- Starboard wall of an open-frame pool vehicle; one a year. Positions (x, z) in mm from its rear and lower edges.
- Cross members meet its inner face, with M5 screws into their ends:
  - bulkhead tenons 11.5 × 52, centred (193.75, 80) and (421.75, 80); screws x 194 and 422, z 38 and 120
  - decks 9.5 thick: x 20–166, underside z 135, screws z 140, x 40, 150; x 636–862, underside z 142, screws z 147, x 655, 745, 835
  - bars 12 × 25 upright: (622, 22), (622, 216)
  - 12 mm hexagon rods: (78, 346), (440, 346), (779, 346), (800, 20)
- Attachments, M5: z 346, x 102, 126, 210, 300, 464, 571, 655, 695; z 237, x 173, 189, 429, 445; z 151, x 872, 888; (813, 304), (160, 32), (460, 32), (50, 38).
- Bumper on the front edge, x 900: M5 at z 212, 230.
- Thruster jets, 78 bore: (106, 80), (802, 90).
- Lifting: 150 N at x 613, z 346.

The plate has to locate fifteen screwed joints and add little weight in water. HDPE sheet 10 mm thick just floats and does not corrode, and a router cuts outline, windows and seats.

HDPE creeps, so seats take the shear across each member: pockets 3 mm deep, or slots for the tenons, with 0.2 mm of play. Lengthwise, friction holds all but the rods.

Eight windows save weight and let water and jets through. The sill of the rear lower window overlaps the stern jet's bore by up to 8 mm, which I accept to keep the rail. The top rail is 31 mm high. With 150 N in the middle of its 204 mm span, stress is 150 × 204 / 4 / 1,600 = 4.8 MPa, low for HDPE.

The bumper's threads run 19 mm into the front edge, since plastic threads need length. Eighteen spare holes and a shallow outer groove complete it.

CAD program (FreeCAD, mm):

```python
"""Starboard side plate, drawn flat: X runs forward from the rear edge, and Y up from the lower edge is the brief's z.

The inner face lies on Z = 0, the outer face on Z = 10.
"""

import math
import FreeCAD as App
import Part
from FreeCAD import Vector

FORE = Vector(1, 0, 0)
UP = Vector(0, 0, 1)
SIDES = (-1, 1)  # starboard, port
PITCH = {3: 0.5, 4: 0.7, 5: 0.8, 6: 1, 10: 1.5}
CLEAR = {3: 3.4, 4: 4.5, 5: 5.5, 10: 10.2}
RUN_OUT = 2.5  # pitches of tap drill under a blind thread
DRILL_POINT = 0.3  # height of a 118 degree point, in diameters
CUTTER_R = 3.5  # inside corners of routed plates
PLATE_T = 10
PLATE_L, PLATE_H = 900, 360
PLATE_R, WINDOW_R = 25, 9
PLATE_OUTLINE = [(58, 0), (835, 0), (PLATE_L, 62), (PLATE_L, 248), (790, PLATE_H), (52, PLATE_H), (0, 256), (0, 58)]
UPPER_TOP, UPPER_SILL, LOWER_TOP, LOWER_SILL, NOTCH_SILL = 329, 163, 130, 49, 29
PLATE_WINDOWS = {
    "upper rear": [(50, UPPER_SILL), (147, UPPER_SILL), (163, 194), (163, 312), (151, UPPER_TOP), (73, UPPER_TOP), (38, 250), (38, 188)],
    "upper middle": [(221, UPPER_SILL), (396, UPPER_SILL), (420, 190), (420, 310), (407, UPPER_TOP), (210, UPPER_TOP), (197, 310), (197, 190)],
    "upper third": [(469, UPPER_SILL), (568, UPPER_SILL), (583, 186), (583, 236), (503, UPPER_TOP), (472, UPPER_TOP), (453, 306), (453, 186)],
    "upper front": [(654, UPPER_SILL), (840, UPPER_SILL), (858, 186), (858, 236), (774, UPPER_TOP), (570, UPPER_TOP), (570, 305), (637, 230),
        (637, 186)],
    "lower rear": [(66, LOWER_SILL), (106, LOWER_SILL), (124, NOTCH_SILL), (139, NOTCH_SILL), (166, 62), (166, 110), (146, LOWER_TOP),
        (53, LOWER_TOP), (38, 110), (38, 74)],
    "lower middle": [(236, LOWER_SILL), (382, LOWER_SILL), (394, 63), (394, 94), (382, 108), (236, 108), (224, 94), (224, 63)],
    "lower third": [(477, NOTCH_SILL), (492, NOTCH_SILL), (510, LOWER_SILL), (565, LOWER_SILL), (583, 70), (583, 110), (563, LOWER_TOP),
        (472, LOWER_TOP), (453, 110), (453, 62)],
    "lower front": [(658, NOTCH_SILL), (772, NOTCH_SILL), (794, LOWER_SILL), (838, LOWER_SILL), (858, 72), (858, 106), (846, LOWER_TOP),
        (655, LOWER_TOP), (637, 106), (637, 52)],
}
BULKHEAD_X = (194, 422)
SLOT_H, SLOT_Z = 60, 80  # take the bulkheads' tenons
RAIL_Z = 346  # screws of the top rail
FRAME_THREAD = 19  # depth of the bumper's M5 threads in the front edge
POCKET_DEEP, POCKET_PLAY, POCKET_LEAD_IN = 3, 0.2, 0.8  # the cross members sit in the inner faces, so that their screws only pull
REBATE = 0.5
SPARE_HOLES = [(20, 194), (50, 318), (38, 291), (175, 172), (175, 197), *[(437, z) for z in (189, 201, 213)], (464, 145), (593, 225), (595, 212),
    (795, 325), (801, 39), (815, 39), (831, 283), (849, 262), (881, 187), (881, 203)]
SEAM_X, SEAM_Z, SEAM_W, SEAM_DEEP = (132, 484), 32, 2, 0.8  # shallow groove in the outer face, along the lower rail
GRIP_X = (168, 613)
GRIP_PITCH = 84
AFT_FLOAT_SCREWS = [(102, RAIL_Z), (300, RAIL_Z), (464, RAIL_Z)]
FORE_FLOAT_SCREWS = [(695, RAIL_Z), (813, 304)]
CLEAT_X = (160, 460)
CLEAT_Z = 32
WEIGHT_AT = (50, 38)
EYE_X = 920
EYE_Z = 151
EYE_SCREWS_BACK = (32, 48)
SHELF_X = 309
SHELF_Z = 220
SHELF_SCREWS, SHELF_SCREW_H = (-136, -120, 120, 136), 17
BUMPER_SCREWS_Z = (212, 230)
TIE_AF = 12  # hexagon bar
TIE_RODS = [(78, RAIL_Z), (440, RAIL_Z), (779, RAIL_Z), (800, 20)]  # none crosses the lower rear, where the vehicle's battery comes out
BAR_T, BAR_H = 12, 25
BAR_Z = (22, 216)
DECK_T = 10
BOW_DECK_X, BOW_DECK_Z, BOW_DECK_SCREWS = (636, 862), 142, (655, 745, 835)
STERN_DECK_X, STERN_DECK_Z, STERN_DECK_SCREWS = (20, 166), 135, (40, 150)
BULKHEAD_T = 12
WING_SCREWS_Z = (38, 120)
COLUMN_X = 596
COLUMN_T = 20
BAR_X = COLUMN_X + COLUMN_T + BAR_T / 2
TENON_T, DECK_END_T = BULKHEAD_T - REBATE, DECK_T - REBATE


def outline(points, radius, z=0):
    """A closed wire at height z: a polygon with all its corners rounded."""
    corners = [Vector(x, y, z) for x, y in points]
    arcs = []
    for i, corner in enumerate(corners):
        back = (corners[i - 1] - corner).normalize()
        ahead = (corners[(i + 1) % len(corners)] - corner).normalize()
        half = back.getAngle(ahead) / 2
        reach = radius / math.tan(half)
        middle = corner + (back + ahead).normalize() * (radius / math.sin(half) - radius)
        arcs.append((corner + back * reach, middle, corner + ahead * reach))
    edges = []
    for i, (start, middle, end) in enumerate(arcs):
        edges.append(Part.Arc(start, middle, end).toShape())
        edges.append(Part.LineSegment(end, arcs[(i + 1) % len(arcs)][0]).toShape())
    return Part.Wire(edges)


def prism(wire, height):
    return Part.Face(wire).extrude(UP * height)


def through(part, points, d):
    return part.cut([Part.makeCylinder(d / 2, PLATE_T + 2, Vector(x, y, -1)) for x, y in points])


def sunk(part, places, into, d, depth, point=False):
    """Holes that go in at the places, flat or with a drill's point."""
    for place in places:
        part = part.cut(Part.makeCylinder(d / 2, depth, place, into))
        if point:
            part = part.cut(Part.makeCone(d / 2, 0, DRILL_POINT * d, place + into * depth, into))
    return part


def tapped(part, places, into, m, depth):
    part = sunk(part, places, into, m - PITCH[m], depth + RUN_OUT * PITCH[m], point=True)
    return sunk(part, places, into, m, depth)


GRIP_SCREWS = [(x + s * GRIP_PITCH / 2, RAIL_Z) for x in GRIP_X for s in SIDES]
SHELF_BOLTS = [(SHELF_X + x, SHELF_Z + SHELF_SCREW_H) for x in SHELF_SCREWS]
EYE_BOLTS = [(EYE_X - back, EYE_Z) for back in EYE_SCREWS_BACK]
BULKHEAD_SCREWS = [(x, z) for x in BULKHEAD_X for z in WING_SCREWS_Z]
STERN_SCREWS = [(x, STERN_DECK_Z + DECK_T / 2) for x in STERN_DECK_SCREWS]
BOW_SCREWS = [(x, BOW_DECK_Z + DECK_T / 2) for x in BOW_DECK_SCREWS]
ARM_SCREWS = [(BAR_X, z) for z in BAR_Z]
FRAME_SCREWS = BULKHEAD_SCREWS + STERN_SCREWS + BOW_SCREWS + ARM_SCREWS + TIE_RODS
CLEATS = [(x, CLEAT_Z) for x in CLEAT_X]
BUMPER_THREADS = [Vector(PLATE_L, z, PLATE_T / 2) for z in BUMPER_SCREWS_Z]
PLATE_HOLES = FRAME_SCREWS + GRIP_SCREWS + SHELF_BOLTS + EYE_BOLTS + AFT_FLOAT_SCREWS + FORE_FLOAT_SCREWS + CLEATS + [WEIGHT_AT] + SPARE_HOLES
PLATE_SLOTS = [((x - REBATE / 2, SLOT_Z), TENON_T + POCKET_PLAY, SLOT_H) for x in BULKHEAD_X]
PLATE_POCKETS = [
    *[((sum(x) / 2, z + DECK_END_T / 2), x[1] - x[0] + 2 * CUTTER_R, DECK_END_T + POCKET_PLAY)
        for x, z in ((STERN_DECK_X, STERN_DECK_Z), (BOW_DECK_X, BOW_DECK_Z))],
    *[(p, BAR_T + POCKET_PLAY, BAR_H + 2 * CUTTER_R) for p in ARM_SCREWS],
    *[(p, TIE_AF + POCKET_PLAY, TIE_AF + 2 + POCKET_PLAY) for p in TIE_RODS],
]


def seat_outline(seat, grown=0, z=0):
    (x, y), length, height = seat
    dx, dy = length / 2 + grown, height / 2 + grown
    return outline([(x - dx, y - dy), (x + dx, y - dy), (x + dx, y + dy), (x - dx, y + dy)], CUTTER_R + grown, z)


def plate_blank():
    plate = prism(outline(PLATE_OUTLINE, PLATE_R), PLATE_T)
    for window in PLATE_WINDOWS.values():
        plate = plate.cut(prism(outline(window, WINDOW_R), PLATE_T))
    for slot in PLATE_SLOTS:
        plate = plate.cut(prism(seat_outline(slot), PLATE_T))
    return plate


inner, outer = 0, PLATE_T
plate = plate_blank()
for pocket in PLATE_POCKETS:
    plate = plate.cut(prism(seat_outline(pocket, z=inner), POCKET_DEEP))
for seat in PLATE_POCKETS + PLATE_SLOTS:
    lead_in = Part.makeLoft([seat_outline(seat, POCKET_LEAD_IN, inner), seat_outline(seat, 0, inner + POCKET_LEAD_IN)], True, True)
    plate = plate.cut(lead_in)
seam = Part.makeBox(SEAM_X[1] - SEAM_X[0], SEAM_W, 2 * SEAM_DEEP, Vector(SEAM_X[0], SEAM_Z - SEAM_W / 2, outer - SEAM_DEEP))
plate = plate.cut(seam)
plate = through(plate, PLATE_HOLES, CLEAR[5])
plate = tapped(plate, BUMPER_THREADS, FORE * -1, 5, FRAME_THREAD)

result = plate
Part.show(result)
```
